- Holds one end of a robot's outer cover to the frame behind it.
- Datum: the centre of a 21 mm access hole in the cover's outer face. The screw into the frame must be driven through this hole.
- Cover: 2 mm aluminium, with a 5.5 mm hole 40 mm towards the cover's middle and 3 mm up. Its bottom edge is folded inward; the fold's upper face lies 46 mm below the datum, with a 5.5 mm hole 36 mm behind the outer face, under the access hole.
- Frame: an upright wall 65 mm behind the outer face, with an M6 nut in line with the datum.
- Nothing behind the cover can be reached once it is on.
- Load: a person's push of 500 N inward at the cover's face screw.
- 400 a year, and as many mirror images.

Three screw faces in two directions suggest a U: one leg behind the cover, a base on its folded edge, one leg against the frame. It is laser-cut from 5 mm S235, bent twice and powder-coated.

The cover leg stands 40 mm aside, which leaves the line from access hole to frame screw open. The base runs across at a slant to join the two 36 mm legs. A 6.6 mm hole in the frame leg takes the M6 screw.

The cover's two screws enter from outside, where no nut could be held, so the bracket itself is tapped M5 in leg and base.

A push of 500 N acts about 46 mm above the middle of the base: 23,000 / (36 x 5² / 6) = 153 MPa. Sheet of 3 mm would reach 430 MPa and stay bent.

The part in FreeCAD (millimetres):

```python
"""Cover bracket. Stands on the soffit. One leg is screwed to the cover, the other to the frame through the cover's access hole.

Z is the height over the floor, so the datum, the centre of the access hole, is at (0, 0, 200). Y runs inward, and the cover's middle lies towards -X.
"""

import FreeCAD as App
import Part
from FreeCAD import Vector

SHELL_LOW = 152
SKIN = 2
SETBACK = 65  # from a cover's face to the frame wall
FITTING_Z = 200
COVER_SCREW_IN, COVER_SCREW_Z, SOFFIT_SCREW_Y = 40, 203, 36
BRACKET_T, BRACKET_LEG = 5, 36
CLEAR = {3: 3.4, 4: 4.5, 5: 5.5, 6: 6.6, 8: 9}  # ISO 273 medium


def prism(points, direction):
    """A closed polygon, extruded."""
    return Part.Face(Part.makePolygon(points + points[:1])).extrude(direction)


def bends(shape, z):
    """The edges along X at height z."""
    return [e for e in shape.Edges if e.BoundBox.XLength > 1 and abs(e.CenterOfMass.z - z) < 1e-4]


low, wall, half = SHELL_LOW + SKIN, SETBACK, BRACKET_LEG / 2
t = BRACKET_T

# The bent sheet, wider than the bracket
line = [
    (SKIN, COVER_SCREW_Z + 9), (SKIN, low), (wall, low), (wall, FITTING_Z + 12),
    (wall - t, FITTING_Z + 12), (wall - t, low + t), (SKIN + t, low + t), (SKIN + t, COVER_SCREW_Z + 9),
]
reach = COVER_SCREW_IN + BRACKET_LEG
sheet = prism([Vector(-reach, y, z) for y, z in line], Vector(2 * reach, 0, 0))
sheet = sheet.makeFillet(t, bends(sheet, low + t))
sheet = sheet.makeFillet(2 * t, bends(sheet, low))

# The outline from above, running past the frame wall
near, far = -COVER_SCREW_IN - half, -COVER_SCREW_IN + half
outline = [
    (near, 0), (far, 0), (far, 13), (half, 24),
    (half, wall + 1), (-half, wall + 1), (-half, wall - 12), (near, 32),
]
part = sheet.common(prism([Vector(x, y, SHELL_LOW) for x, y in outline], Vector(0, 0, 80)))

# Screw holes: cover, frame, soffit
holes = [
    Part.makeCylinder(5 / 2, t, Vector(-COVER_SCREW_IN, SKIN, COVER_SCREW_Z), Vector(0, 1, 0)),
    Part.makeCylinder(CLEAR[6] / 2, t, Vector(0, wall - t, FITTING_Z), Vector(0, 1, 0)),
    Part.makeCylinder(5 / 2, t, Vector(0, SOFFIT_SCREW_Y, low)),
]
part = part.cut(holes)

result = part.removeSplitter()
Part.show(result)
```
